A 62 g toy quadcopter lands on four points, one under each motor, often hard and on wooden floors or tables. Each point needs a foot that softens the landing and doesn't slip or scratch. It fits the flat underside of a motor cup, about 8 mm across and cut into by two side windows, through a 2.4 mm hole in a floor 1 mm thick. Above that floor there is 1.7 mm of space to the motor, shared with two 0.6 mm leads. The cup's underside must stand 1.5 mm off the ground. At rest each foot carries about 0.15 N. It is pushed in by hand from below, and 400,000 are needed a year.

At 400,000 a year I want no glue and no screw, so the foot is one soft TPE moulding that holds itself. A pad 6.4 mm across and 1.5 mm thick sets the ground clearance and stays within the cup's outline. Its lower edge is rounded by 1.1 mm, so that it slides over a table edge instead of catching.

A 2.4 mm stem fills the hole. Above the floor it widens to 3.0 mm, a hold of 0.3 mm all round, then tapers to 2.2 mm so that it can be pushed through. This head is only 0.6 mm high and leaves 1.1 mm under the motor for the leads. The material is soft enough for the head to squeeze through the hole, and to strip off the mould's core without a moving part.

The model, in FreeCAD:

```python
"""Foot."""

import math

import FreeCAD as App
import Part
from FreeCAD import Vector

WALL = 1.0
FOOT_H = 1.5
FOOT_D, FOOT_STEM = 6.4, 2.4

stem, neck = FOOT_STEM / 2, FOOT_H + WALL
radius = FOOT_D / 2
fillet = 1.1

outline = Part.makePolygon([
    Vector(radius, 0, fillet),
    Vector(radius, 0, FOOT_H),
    Vector(stem, 0, FOOT_H),
    Vector(stem, 0, neck),
    Vector(stem + 0.3, 0, neck),
    Vector(stem - 0.1, 0, neck + 0.6),
    Vector(0, 0, neck + 0.6),
    Vector(0, 0, 0),
    Vector(radius - fillet, 0, 0),
])
# Rounded lower rim
rim = Part.Arc(
    Vector(radius - fillet, 0, 0),
    Vector(radius - fillet + fillet * math.sqrt(0.5), 0, fillet - fillet * math.sqrt(0.5)),
    Vector(radius, 0, fillet),
).toShape()

profile = Part.Face(Part.Wire(outline.Edges + [rim]))
foot = profile.revolve(Vector(0, 0, 0), Vector(0, 0, 1), 360)

result = foot
Part.show(result)
```
